Make the live contact for one pin of a 16 A, 250 V household socket, from pin to wire. Two per socket, so 200,000 a year.
- Datum: centre of the socket's mouth, z inward. Pin at x 9.5, 4.0 to 4.8 thick, ending at z 36.5.
- It must hold a 3.8 gauge pin with 2 N or more.
- Pocket: x 4.55 to 12.75, y ±5.85, from z 30 (29.45 within y ±4.55, beyond x 5.65) to a roof at z 45.2, or z 46.4 up to x 5.75.
- A fixed wedge, 3.6 wide in y, at x 3.65 to 6.65 near z 32, can hold spring parts apart. It thins to 1.3 and ends at z 44.6.
- Way out: window, x 0.87 to 4.55, y −3.5 to 5.4, to z 48.2. The 1.5 mm² stranded wire is joined behind it.
- At least 4 mm² of metal up to that joint.

The pins differ by 0.8 mm, so the contact needs soft springs that already press before a pin arrives. I stamp it from phosphor bronze 0.6 thick in a progressive die.

Two leaves, 6.5 wide, fold forward from a base under the pocket's roof. They close to a throat of 3.6 at z 31.8 and flare to 5.7 at the tips, so a pin off centre still finds its way in.

The leaves are formed 3.5° further in than they sit, and rest on the wedge with about 7.6 N. At an estimated 10 N/mm a 3.8 gauge then gets 8.6 N from each, and is held with 2 × 8.6 × 0.2 = 3.4 N. Without that preload it would get 1 N a leaf.

The base is caught between roof and wedge. A tail 7 wide, 4.2 mm² in section, turns back through the window, and its edge is rolled into a crimp barrel 5 long and 2.4 in bore.

The part in CadQuery (millimetres):

```python
"""Contact sleeve. Two flared leaves on a base, and a tail that leaves by the window and ends in a barrel. Drawn with the leaves as they sit, and the barrel uncrimped."""

import math

import cadquery as cq

CRIMP_L = 5
STRIP_T, BEND_R = 0.6, 1.2
SLEEVE_PATH = (3.8, [(-106, 11.2), (58, 0.9)])
SLEEVE_W, SLEEVE_X, SLEEVE_Z = 6.5, 9.2, 44.6  # the leaves' tips swing clear of the pocket's floor
TAIL_X, TAIL_W, TAIL_NECK, CURL = 4.25, 7, 4.1, 305  # a sleeve's tail, and the angle of its crimp barrel
BARREL = (TAIL_X - BEND_R - STRIP_T / 2, TAIL_W / 2, SLEEVE_Z + STRIP_T + TAIL_NECK)  # where a sleeve's barrel begins


def strip_section(plane, start, path, thickness):
    """Half a strip, whose middle follows a path from start on the y axis."""
    stations = [(0, start, 0), (path[0], start, 0)]  # the ends of each run, and its heading
    for turn, length in path[1]:
        x, y, a = stations[-1]
        b = a + math.radians(turn)
        r = math.copysign(BEND_R + thickness / 2, turn)
        x += r * (math.sin(b) - math.sin(a))
        y += r * (math.cos(a) - math.cos(b))
        stations += [(x, y, b), (x + length * math.cos(b), y + length * math.sin(b), b)]
    upper, lower = (
        [(x - d * math.sin(a), y + d * math.cos(a)) for x, y, a in stations]
        for d in (thickness / 2, -thickness / 2)
    )
    section = plane.moveTo(*lower[0])
    for side in (upper, lower[::-1]):
        section = section.lineTo(*side[0])
        for bend_start, bend_end in zip(side[1::2], side[2::2]):
            section = section.lineTo(*bend_start).tangentArcPoint(bend_end, relative=False)
        section = section.lineTo(*side[-1])
    return section.wire()


radius, base, start = BEND_R + STRIP_T / 2, SLEEVE_Z + STRIP_T / 2, BARREL[2]

leaves = (
    strip_section(cq.Workplane("YZ", origin=(SLEEVE_X, 0, 0)), base, SLEEVE_PATH, STRIP_T)
    .extrude(SLEEVE_W / 2, both=True)
    .mirror("XZ", union=True)
)

tail = (
    cq.Workplane("XZ")
    .moveTo(SLEEVE_X, base - STRIP_T / 2)
    .lineTo(TAIL_X + radius, base - STRIP_T / 2)
    .tangentArcPoint((-BEND_R - STRIP_T, BEND_R + STRIP_T))
    .lineTo(TAIL_X - STRIP_T / 2, start + CRIMP_L)
    .lineTo(TAIL_X + STRIP_T / 2, start + CRIMP_L)
    .lineTo(TAIL_X + STRIP_T / 2, base + radius)
    .tangentArcPoint((BEND_R, -BEND_R))
    .lineTo(SLEEVE_X, base + STRIP_T / 2)
    .close()
    .extrude(TAIL_W / 2, both=True)
)

barrel = (
    cq.Workplane("XZ", origin=BARREL)
    .moveTo(radius, CRIMP_L / 2)
    .rect(STRIP_T, CRIMP_L)
    .revolve(CURL, (0, 0, 0), (0, 1, 0))
)

result = leaves.union(tail).union(barrel)
```
